Every motor has twelve steel teeth, each wound with 98 turns of 0.8 mm wire, and this part keeps the wire off the steel along one flank of a tooth. From the motor's axis the flank runs from 35 to 52 mm, on a tooth 10.5 wide in a stack 50 long; square to it stand the tooth's shoe and the yoke, with 0.5 corner radii, teeth are 30° apart and hinged at the rim, so that the yoke opens at a joint between them for winding, the slot's mouth is 4 wide, and the neighbouring coil fills the other half of the slot, behind a 0.25 film separator that stands in the slot's middle. Caps on the stack's ends rise 4 mm, the 400 V supply asks for 3 mm of creepage to the steel, the winding may reach 120 °C, and with two to a tooth 480,000 are needed a year.

Every tenth of a millimetre here is taken from the copper, so the liner is film and not a moulding: polyester 0.25 mm thick, cut on a steel-rule die and creased hot.

It is 56 mm long, so 3 mm stands out at each end of the 50 mm stack as creepage, still below the 4 mm caps. Across, the film follows shoe, flank and yoke. The shoe's panel is 4 mm wide and runs past the steel to the middle of the slot, so the open mouth is covered too. Beyond both panels a 4 mm flap turns along the slot's middle. The winder holds the flaps open, and they close over the finished coil. They lengthen the path from wire to steel at the mouth and at the yoke. Flat, the blank is about 37 x 56 mm with four creases.

The model, in CadQuery:

```python
"""Slot liner. One on each flank of a tooth. The winder holds its creased flaps open, and they close over the finished coil."""

import math
import cadquery as cq

TEETH = 12
SHEET = 0.5
SHEETS = 100
STACK_L = SHEET * SHEETS
TOOTH_W = 10.5
SHOE_AT = 35
YOKE_AT = 52
SLOT_R = 0.5
HALF_PITCH = math.radians(180 / TEETH)
FILM, LINER_OUT, LINER_FLAP = 0.25, 3, 4  # 3 of creepage or more from wire to core: at the stack's ends, the slot's mouth and the yoke's joints


def polar(r, degrees):
    return r * math.cos(math.radians(degrees)), r * math.sin(math.radians(degrees))


def beside_slot_middle(x, gap):
    return x * math.tan(HALF_PITCH) - gap / 2 / math.cos(HALF_PITCH)


def liner_corners(inset=0):
    """Round one side of a coil: flap, shoe, flank, yoke, flap."""
    r, flank, (dx, dy) = SLOT_R - inset, TOOTH_W / 2 + inset, polar(LINER_FLAP, 180 / TEETH)
    shoe, yoke, gap = SHOE_AT + inset, YOKE_AT - inset, FILM + 2 * inset
    tips = [(x + way * dx + inset * math.sin(HALF_PITCH), beside_slot_middle(x, FILM) + way * dy - inset * math.cos(HALF_PITCH)) for x, way in ((SHOE_AT, 1), (YOKE_AT, -1))]
    return [tips[0], (shoe, beside_slot_middle(shoe, gap), r), (shoe, flank, r), (yoke, flank, r), (yoke, beside_slot_middle(yoke, gap), r), tips[1]]


length = STACK_L + 2 * LINER_OUT
corners = [*liner_corners(), *reversed(liner_corners(FILM))]
liner = cq.Workplane("XY").workplane(offset=-length / 2).polyline([c[:2] for c in corners]).close().extrude(length)
for x, y, radius in (c for c in corners if len(c) > 2):
    liner = liner.edges(cq.selectors.NearestToPointSelector((x, y, 0))).fillet(radius)

result = liner
```
